A 6.5 kg bench mixer stands on four of these. They must grip a smooth bench while a balanced mass turns inside at up to 1,800 rpm.
- Fits under a flat steel plate whose underside is 8 mm above the bench.
- The plate has a 4 mm hole on the foot's axis, with a boss for a 3.5 mm tapping screw behind it.
- The screw's head and washer are together 9 mm wide and 3.7 mm high. They must never touch the bench.
- Static load: 16 N per foot.
- Bench wiped with 70% ethanol; occasional water.
- 6,000 a year.

Grip and some give point to rubber. NBR, pressed in a shut mould, suits this small round shape.

The foot is 20 mm across at the plate and narrows by 10° a side toward the bench, which also frees it from the mould. A recess 10 mm wide and 5 mm deep takes the screw and washer: 5 − 3.7 leaves the head 1.3 mm above the bench. The 3 mm web over the recess is what the washer clamps.

The lower edge is rounded to 2 mm. That leaves a flat ring of about 14 mm outside and 10 mm inside, some 70 mm², so 16 N presses with 0.2 MPa. The recess also keeps the rubber's section fairly even, so it cures evenly.

CAD program (CadQuery, mm):

```python
"""Foot."""

import cadquery as cq

SOLE_Z, FOOT_D, FOOT_WEB = 11, 20, 3
FLOOR_PLATE = (168, 244, 3)
FOOT_TOP = SOLE_Z - FLOOR_PLATE[2]

recess = cq.Workplane("XY").circle(10 / 2).extrude(FOOT_TOP - FOOT_WEB, taper=2)
hole = cq.Workplane("XY").circle(4 / 2).extrude(FOOT_TOP)

foot = (
    cq.Workplane("XY")
    .workplane(offset=-FOOT_TOP, invert=True)
    .circle(FOOT_D / 2)
    .extrude(FOOT_TOP, taper=10)
    .faces("<Z")
    .edges()
    .fillet(2)
    .cut(recess)
    .cut(hole)
)

result = foot
```
